- Holds the electronics of a sensor head above a camera, and lifts out with its two supports to free that camera.
- Datum: the front support's top, on its centre line; rearward is positive.
- Supports: 12 mm thick, at 0 and 120, each with M4 threads at ±46.
- To carry: a 90 x 80 circuit board with holes 80 x 70 apart, which needs 8 mm of air under it; a 120 g network module, 84 x 56, with M3 at ±47; a 50 mm square fan, 28 g, holes 40 x 40 apart, which must blow through.
- Space: a rangefinder ends at -161, the rear wall is at +163, a side wall 82 from the centre line.
- Sealed, dry, tilts up to 90 degrees.
- 40 needed yearly.

A flat laser-cut sheet does all of this. I choose 5052-H32, which is soft enough for clinched standoffs, and 3 mm, which gives M3 screws six turns of thread without nuts.

The tray is 104 wide and 270 long. The board is the largest item, and sits between the two supports. Module and fan go on the 135 mm that reach out in front. With their 1.5 N and the sheet's own weight, the free end sags about 0.1 mm.

Under the fan four slots, 6 wide, make a grille with 3 mm bars, so air passes and the sheet stays in one piece. Two screws on a diagonal hold the fan. Four 4.5 holes take the M4 screws into the supports; the small holes are drilled and tapped in a jig.

CAD program (build123d, mm):

```python
"""Tray."""

import math
from functools import cache
from build123d import *

CLEAR = {3: 3.4, 4: 4.5, 5: 5.5, 6: 6.6, 8: 9.0, 10: 11.0}  # ISO 273 medium


def polar(radius, degrees):
    return radius * math.cos(math.radians(degrees)), radius * math.sin(math.radians(degrees))


def both(*points):
    """Each point and its mirror image across x = 0."""
    return [(side * x, y) for x, y in points for side in (1, -1)]


def four(*points):
    """Each point in all four quadrants."""
    return [(sx * x, sy * y) for x, y in points for sx in (1, -1) for sy in (1, -1)]


BOARD_HOLES = four((40, 35))
TRAY = (104, 270, 3)
TRAY_Y = 70
TRAY_PORTAL_YS = (70, 190)
TRAY_SCREW_X = 46
TRAY_BOARD_Y, SWITCH_Y, FAN_Y = 60, -37, -102  # on the tray
SWITCH_SCREWS = both((47, 0))
FAN_SCREWS = [(20, 20), (-20, -20)]


def outline(corners, plane=Plane.XY):
    """A polygon as a sketch that faces along the plane's normal, whichever way its corners run."""
    turn = sum(a[0] * b[1] - b[0] * a[1] for a, b in zip(corners, corners[1:] + corners[:1]))
    with BuildSketch(plane) as sketch:
        Polygon(*(corners if turn > 0 else corners[::-1]), align=None)
    return sketch.sketch


def level(z):
    return Plane.XY.offset(z)


def spots(points, z=0.0, under=False, frame=Location()):
    """Places on a face at height z, looking into it from above or from below."""
    return [frame * Pos(x, y, z) * Rot(180 * under, 0, 0) for x, y in points]


def moved(points, to, turn=0.0):
    """Points turned about their origin and set at another."""
    c, s = polar(1, turn)
    return [(to[0] + c * x - s * y, to[1] + s * x + c * y) for x, y in points]


@cache
def hole_tool(*steps):
    """The solid of a hole that runs down from z = 0, from the (diameter, depth) corners of its wall."""
    with BuildPart() as tool:
        revolve(outline([(0, 0), *[(d / 2, -depth) for d, depth in steps], *([(0, -steps[-1][1])] if steps[-1][0] else [])], Plane.XZ), Axis.Z)
    return tool.part


def holes(places, *steps):
    with Locations(*places):
        add(hole_tool(*steps), mode=Mode.SUBTRACT)


def drilled(places, d, depth):
    holes(places, (d, 0), (d, depth))


def slab(width, height, radius=0.0, z=0.0, centres=((0, 0),)):
    """Rectangles, with round corners if they have a radius."""
    with BuildSketch(level(z)) as sketch:
        with Locations(*centres):
            RectangleRounded(width, height, radius) if radius else Rectangle(width, height)
    return sketch.sketch


TRAY_HOLES = both(*[(TRAY_SCREW_X, y - TRAY_Y) for y in TRAY_PORTAL_YS])
TRAY_BOARD_HOLES, SWITCH_HOLES, FAN_HOLES = moved(BOARD_HOLES, (0, TRAY_BOARD_Y)), moved(SWITCH_SCREWS, (0, SWITCH_Y)), moved(FAN_SCREWS, (0, FAN_Y))

with BuildPart() as tray:
    extrude(slab(*TRAY[:2], 5), TRAY[2])
    drilled(spots(TRAY_HOLES, TRAY[2]), CLEAR[4], TRAY[2])
    drilled(spots(TRAY_BOARD_HOLES, TRAY[2]), 4.2, TRAY[2])  # for self-clinching standoffs
    drilled(spots(SWITCH_HOLES + FAN_HOLES, TRAY[2]), 3, TRAY[2])  # M3
    with BuildSketch():  # the fan's grille
        for x, length in both((4.5, 44), (13.5, 34)):
            with Locations((x, FAN_Y)):
                SlotOverall(length, 6, rotation=90)
    extrude(amount=TRAY[2], mode=Mode.SUBTRACT)

result = tray.part
```
